- Covers the downward-looking lenses and lamps of a crop-inspection head.
- Datum: the centre of the head; heights from the underside of its aluminium bottom plate.
- Lenses at x = 2, y = -46, 0 and 46, their fronts at height 11. The first two work in visible light and at 850 nm.
- The third is a thermal camera, which can't see through clear plastics or glass. Its front is 28 mm across, with a 23 mm mouth; its 25 degree view starts from a 19 mm opening at height 14.
- Lamp slots, 18 x 104 mm, at x = ±46.
- The window rests at height 6 on four spacers and a foam frame. M3 screws pass through at (±63, ±60).
- Room: 160 mm along x, and 140 mm along y between two posts.
- A fan blows air down into the head from the body above.
- Dusty, humid air, 5 to 45 °C.
- 60 a year.

Two cameras and the lamps need a clear cover, and the third needs none at all. One flat pane with a hole in it does both.

Cast acrylic passes visible light and 850 nm, and laser cutting gives it a finished edge. It is 4 mm thick: resting at 6, its top is at 10, 1 mm below the lenses. A 5 mm pane would touch them.

The thermal hole is 24 mm across. From a 19 mm opening the view widens to 19 + 2 x 8 x tan 12.5° = 22.5 mm at the pane's lower face, so the edge stays out of the picture. The price is that dust can enter there.

The outline is 140 x 134 mm with 5 mm corners. It covers both lamp slots, leaves a border for the foam and passes between the posts.

The screw holes are 4 mm for M3. Acrylic grows more than the aluminium below it, by about 0.24 mm over 126 mm and 40 °C, and the play takes that up.

The model, in CadQuery:

```python
"""Camera window. The thermal camera can't see through acrylic, and has a hole of its own, which the head's fan blows clear. Here z = 0 is the pane's lower face, at height 6."""

import cadquery as cq

PANE_T = 4
PANE = (140, 134)
HEAD_POST = (25, 10)
CAMERA = 29
CAMERA_Y = (-46, 0, 46)
LENS_D = 28
CAMERA_X = (CAMERA - HEAD_POST[0]) / 2
PANE_SCREWS = [(x, y) for x in (-63, 63) for y in (-60, 60)]

result = (
    cq.Workplane("XY")
    .rect(*PANE)
    .extrude(PANE_T)
    .edges("|Z")
    .fillet(5)
    .workplane(origin=(0, 0, 0))
    .moveTo(CAMERA_X, CAMERA_Y[2])
    .circle(LENS_D / 2 - 2)
    .pushPoints(PANE_SCREWS)
    .circle(2)
    .cutThruAll()
)
```
